An SFP+ plug needs a lid that shuts in its optics and meets the port's edge when pushed home. From that stop (x 0) and the underside (z 0), in mm: the lower shell's seam is at z 5.0, its nose roof at z 7.4 from x 39.3, its bulkhead's rear face at x -0.2, its latch post at x 2.55, which must stay 2.45 to 2.65 from the stop; M1.6x5 screws, heads seated at z 1.4, rise at x 11.5, y ±3.75 through a floor topped at z 2.25; sliding hooks 10.6 apart pass the head. Under the lid lie springs topped at z 1.95, y ±4.2, a board topped at z 3.25, a thermal pad topped at z 5.75, x 26.4 to 30.8, and a 5.0 hexagon at x -5.75 to -4.25, axis z 5.0, pulling 90 N; behind it on that axis come a 4.0 crimp ring and a boot, its flange 6.2x7.0 at x -8.4 to -7.1, its neck 5.4; the port's connector needs a room 11.9 wide up to z 5.6 from x 37.1; outside go a 25.5x11.6x0.1 label and a contact collar, its band at x 3.9 to 8.8, its fingers reaching back to x 0.15. Body 13.55x8.55, head up to 2.1 higher; 200,000 a year.

The lid shares the cable's pull, shields and carries heat, so it is hot-chamber die-cast zinc, nickel plated, with a roof of 0.8 mm under the label and 1° draft on most walls for a straight-opening die. A raised block, 10.3 wide at the seam and 10.2 at the hooks, runs 0.2 mm clear between them, and its front face is the stop.

It must not shift towards the nose. Two ribs reach down over the springs and end 0.05 mm from the bulkhead. They and the hexagon's pocket are up to 2.95 mm deep and would drag in the die without draft, so both have the 1°, 0.05 mm at full depth. The bulkhead's face leans 1° too, from x -0.16 at the seam to -0.21 at z 2.25, so the ribs' front ends, which run from x -0.21 to -0.26, keep the 0.05 mm all the way down. The pocket has its full size at its top and widens to the seam, as the hexagon has only 0.05 mm to spare behind it. At the front a tongue 8.0 wide goes 1.5 mm past the seam's end, under the nose roof, where two crush ribs, 0.04 mm too high for the gap, draw the seam tight. Two screws then suffice, and their bosses give 6.4 - 2.25 = 4.15 mm of thread.

Lips 0.7 mm deep lap the seam inside. Feet stop 0.1 mm above the board, so they never clamp it, and a bridge brings the metal down to the thermal pad. The label lies in a recess of its own thickness.

CAD program (FreeCAD, mm):

```python
"""Cover. Upper shell: hooks under the nose, drops between the slider's lips, and shuts in anchor, springs and board."""

import FreeCAD as App
import Part
from FreeCAD import Vector
from math import cos, radians, tan

WIDTH = 13.55
HEIGHT = 8.55
OPEN_X, OPEN_W, OPEN_H = 37.1, 11.9, 5.6  # room for the host's connector under the cover's front end
CARD_Z = 2.25
CARD_T = 1.0
CARD_TOP = CARD_Z + CARD_T
DRAFT, EDGE, CORNER, WALL, GAP = 1, 0.3, 0.5, 0.9, 0.1
SLOPE = tan(radians(DRAFT))
SEAM_Z, SEAM_X, SEAM_R = 5.0, 39.2, 0.8
HEAD_X = -9.3
BLOCK_W = 10.3
BLOCK_TOP = 9.7
ROOM_W, ROOF_Z = WIDTH - 2 * WALL, HEIGHT - WALL
BACK_X, HEAD_ROOM = -8.5, 7.7  # inside of the back wall and of the cover's block
SEAT_X = (-7.0, -3.3)
WEB_L = 1.2
BULKHEAD_X = (-0.2, 1.0)  # shuts the board's room off from the head
KEEPER_X = (BACK_X + 4 * GAP, BULKHEAD_X[0] - GAP / 10)  # the cover's ribs over the springs, at the seam; 0.05 from the bulkhead, which leans with their draft
RIDGE_X, RIDGE_OUT = (1.4, 2.0), 0.05  # stops the collar's fingers before they take a set
LAP_W, LAP_H, LAP_Y = 0.7, 0.7, 5.45  # the cover's lips inside the seam
WELL_X = (14.5, 36.1)
FOOT_XS, FOOT_L, FOOT_W, FOOT_Y = (20.0, 35.0), 1.6, 1.0, 5.3  # the cover's feet, which just clear the thickest board
TONGUE_L, TONGUE_W, TONGUE_Z, HOOK_Z = 1.5, 8.0, (6.35, 7.25), 7.4  # the cover's tongue, and the nose's roof over it
CRUSH_Y, CRUSH_W, CRUSH = 3.0, 0.6, 0.04  # ribs on the tongue that draw the seam tight
SCREW_X = 11.5
SCREW_Y = 3.75
SCREW_D = 1.6
BOSS_D = 3.2
TAP_D, TAP_DEPTH, DRILL_DEPTH = 1.25, 4.7, 5.25
LABEL_X = 24.0
LABEL_L = 25.5
LABEL_W = 11.6
LABEL_T = 0.1
SPRING_Z = 1.0
SPRING_D = 1.9
FOIL_R = 0.4
SIDE_RECESS = 0.1
RECESS = 0.19
BAND_X = (3.9, 8.8)
STUD_X, STUD_W, STUD_Y = (0.3, BAND_X[0] - GAP), 0.2, WIDTH / 2 - EDGE  # the cover's corners, which stand behind the band
AXIS_Z = SEAM_Z
NECK_D = 5.4
SLEEVE_X = (-13.0, -4.25)
SLEEVE_BORE = 2.0
HEX_AF = 5.0
HEX_L = 1.5
HEX_X = (SLEEVE_X[1] - HEX_L, SLEEVE_X[1])
RING_D = 4.0
BOARD_W = 11.0
CHIP_H = 0.9
PAD_X = (26.4, 30.8)
PAD_T = 2.0
PAD_SQUEEZE = 0.4
PAD_Z = CARD_TOP + CHIP_H - PAD_SQUEEZE
SIDES = (-1, 1)
PAST = 20
TOL = 1e-4


def prism(points, along):
    """A polygon, extruded along a vector."""
    return Part.Face(Part.makePolygon(points + points[:1])).extrude(along)


def pad(xs, width, z_from, z_to, y=0, r=0, end_r=0, taper=DRAFT):
    """A rectangle between xs, extruded with draft from z_from to z_to; r rounds its corners, end_r its end; with y, one on each side."""
    height, half = abs(z_to - z_from), width / 2
    inset = height * tan(radians(taper))
    block = Part.makeWedge(
        xs[0], 0, -half, inset - half, xs[0] + inset,
        xs[1], height, half, half - inset, xs[1] - inset,
    )
    block.rotate(Vector(0, 0, 0), Vector(1, 0, 0), 90 if z_to > z_from else -90)
    block.translate(Vector(0, 0, z_from))
    if r:
        corners = [e for e in block.Edges if abs(e.Vertexes[0].Z - e.Vertexes[1].Z) > TOL]
        block = block.makeFillet(r, corners)
    if end_r:
        block = block.makeFillet(end_r, [e for e in block.Edges if abs(e.CenterOfMass.z - z_to) < TOL])
    if y:
        block = Part.makeCompound([block.translated(Vector(0, s * y, 0)) for s in SIDES])
    return block


def disc(d, xs):
    """A cylinder on the cable's axis, between xs."""
    return Part.makeCylinder(d / 2, xs[1] - xs[0], Vector(xs[1], 0, AXIS_Z), Vector(-1, 0, 0))


def hexagon(across_flats, xs):
    """Room for a hexagon's upper half on the cable's axis, with two flats upright; between xs at its top, it widens with draft to the seam and past it."""
    r = across_flats / 2 / cos(radians(30))
    ease = 2 * r * SLOPE
    roof = prism(
        [
            Vector(xs[0] - 1, -3 * across_flats, AXIS_Z - 2 * r),
            Vector(xs[0] - 1, 0, AXIS_Z + r),
            Vector(xs[0] - 1, 3 * across_flats, AXIS_Z - 2 * r),
        ],
        Vector(xs[1] - xs[0] + 2, 0, 0),
    )
    return pad((xs[0] - ease, xs[1] + ease), across_flats + 2 * ease, AXIS_Z - r, AXIS_Z + 2 * r).common(roof)


def shell_section(xs, side_inset=0, inset=0, r=EDGE):
    """A length of the body between xs, widest at the seam."""
    y, high = WIDTH / 2 - side_inset, HEIGHT - inset
    top_y = y - SLOPE * (high - SEAM_Z)
    section = prism(
        [
            Vector(xs[0], y, SEAM_Z),
            Vector(xs[0], top_y, high),
            Vector(xs[0], -top_y, high),
            Vector(xs[0], -y, SEAM_Z),
        ],
        Vector(xs[1] - xs[0], 0, 0),
    )
    long_edges = [e for e in section.Edges if e.CenterOfMass.z > high - TOL and abs(e.CenterOfMass.y) > TOL]
    return section.makeFillet(r, long_edges)


def collar_seat():
    """The recessed length of the body, with the ridge under the fingers' crests."""
    seat = shell_section((-GAP, BAND_X[1] + GAP), SIDE_RECESS, RECESS, FOIL_R)
    return seat.fuse(shell_section(RIDGE_X, -RIDGE_OUT, 0, 2 * FOIL_R))


def cable_way():
    """Half in each shell: the boot's neck, the crimp ring, the key for the anchor's hexagon, and the fibres' gate."""
    return (
        disc(NECK_D + GAP, (HEAD_X - PAST, BACK_X + GAP))
        .fuse(disc(RING_D + 2 * GAP, (SEAT_X[0] - GAP, HEX_X[0])))
        .fuse(hexagon(HEX_AF + GAP, (SEAT_X[0] + WEB_L, HEX_X[1] + GAP)))
        .fuse(disc(SLEEVE_BORE, (HEX_X[1], BULKHEAD_X[1] + GAP)))
    )


def cover_hollow():
    """All that is cored from below."""
    return (
        pad((BULKHEAD_X[1], SEAM_X - WALL), 2 * LAP_Y - LAP_W, SEAM_Z, ROOF_Z, r=CORNER, end_r=EDGE)
        .fuse(pad((BACK_X, -WALL), HEAD_ROOM, SEAM_Z, BLOCK_TOP - WALL, end_r=EDGE))
        .fuse(pad((OPEN_X, SEAM_X + PAST), OPEN_W, SEAM_Z, OPEN_H, taper=0))
        .cut(pad(SEAT_X, BLOCK_W, BLOCK_TOP - WALL, SEAM_Z))
        .fuse(cable_way())
    )


def cover_side():
    """Side view of the cover's body, extruded past its width."""
    rise = HEIGHT - SEAM_Z
    side = prism(
        [
            Vector(GAP, -WIDTH, SEAM_Z),
            Vector(SEAM_X, -WIDTH, SEAM_Z),
            Vector(SEAM_X - SLOPE * rise, -WIDTH, HEIGHT),
            Vector(GAP + SLOPE * rise, -WIDTH, HEIGHT),
        ],
        Vector(0, 2 * WIDTH, 0),
    )
    side = side.makeFillet(SEAM_R, [max(side.Edges, key=lambda e: e.CenterOfMass.x)])
    top = [e for e in side.Edges if e.CenterOfMass.z > HEIGHT - TOL]
    return side.makeFillet(EDGE / 2, [max(top, key=lambda e: e.CenterOfMass.x)])


holes = True

cover = (
    shell_section((BAND_X[1] + GAP, SEAM_X))
    .fuse(collar_seat())
    .fuse(pad(STUD_X, STUD_W, HEIGHT - RECESS - FOIL_R, HEIGHT, y=STUD_Y))
    .common(cover_side())
    .fuse(pad((HEAD_X, SLOPE * (BLOCK_TOP - SEAM_Z)), BLOCK_W, SEAM_Z, BLOCK_TOP, r=CORNER, end_r=EDGE))
    .fuse(pad((-WALL, WALL), BLOCK_W - 2 * GAP, SEAM_Z, HEIGHT - RECESS))
    .cut(pad((LABEL_X - LABEL_L / 2 - GAP, LABEL_X + LABEL_L / 2 + GAP), LABEL_W + 2 * GAP, HEIGHT, HEIGHT - LABEL_T, r=1, taper=0))
    .cut(cover_hollow())
)

# ribs that keep the springs down and, butting on the base's bulkhead, set the stop to the post; lips that lap the seam
rib = (BLOCK_W - HEAD_ROOM) / 2
cover = cover.fuse(
    pad(KEEPER_X, rib, SEAM_Z, SPRING_Z + SPRING_D / 2 + GAP, y=(BLOCK_W - rib) / 2, r=EDGE)
).fuse(pad((BULKHEAD_X[1] + CORNER, OPEN_X - GAP), LAP_W, SEAM_Z, SEAM_Z - LAP_H, y=LAP_Y))

# feet, the thermal pad's bridge, and the wall over the board
for x in FOOT_XS:
    cover = cover.fuse(pad((x - FOOT_L / 2, x + FOOT_L / 2), FOOT_W, ROOF_Z, CARD_TOP + GAP, y=FOOT_Y))
cover = (
    cover.fuse(pad(PAD_X, ROOM_W, ROOF_Z, PAD_Z + PAD_T))
    .fuse(pad((WELL_X[1], OPEN_X), ROOM_W + GAP, ROOF_Z, SEAM_Z))
    .fuse(pad((WELL_X[1] + GAP / 2, OPEN_X - GAP / 2), BOARD_W, SEAM_Z, CARD_TOP + 2 * GAP))
)

# tongue, with its crush ribs
cover = cover.fuse(pad((SEAM_X - WALL / 2, SEAM_X + TONGUE_L), TONGUE_W, *TONGUE_Z, taper=0))
crush = [
    (SEAM_X - WALL / 2, TONGUE_Z[1]),
    (SEAM_X + TONGUE_L, TONGUE_Z[1]),
    (SEAM_X + TONGUE_L / 2, HOOK_Z + CRUSH),
    (SEAM_X - WALL / 2, HOOK_Z + CRUSH),
]
for s in SIDES:
    cover = cover.fuse(
        prism([Vector(x, s * CRUSH_Y - CRUSH_W / 2, z) for x, z in crush], Vector(0, CRUSH_W, 0))
    )

# screw bosses, which run into the skirts
boss_r, boss_h = BOSS_D / 2 + GAP, ROOF_Z - CARD_Z
for s in SIDES:
    boss = Part.makeCone(
        boss_r, boss_r - SLOPE * boss_h, boss_h, Vector(SCREW_X, s * SCREW_Y, ROOF_Z), Vector(0, 0, -1)
    )
    cover = cover.fuse(boss)
if holes:
    for s in SIDES:
        mouth = Vector(SCREW_X, s * SCREW_Y, CARD_Z)
        cover = cover.cut(
            Part.makeCylinder(TAP_D / 2, DRILL_DEPTH, mouth).fuse(Part.makeCylinder(SCREW_D / 2, TAP_DEPTH, mouth))
        )

result = cover.removeSplitter()
Part.show(result)
```
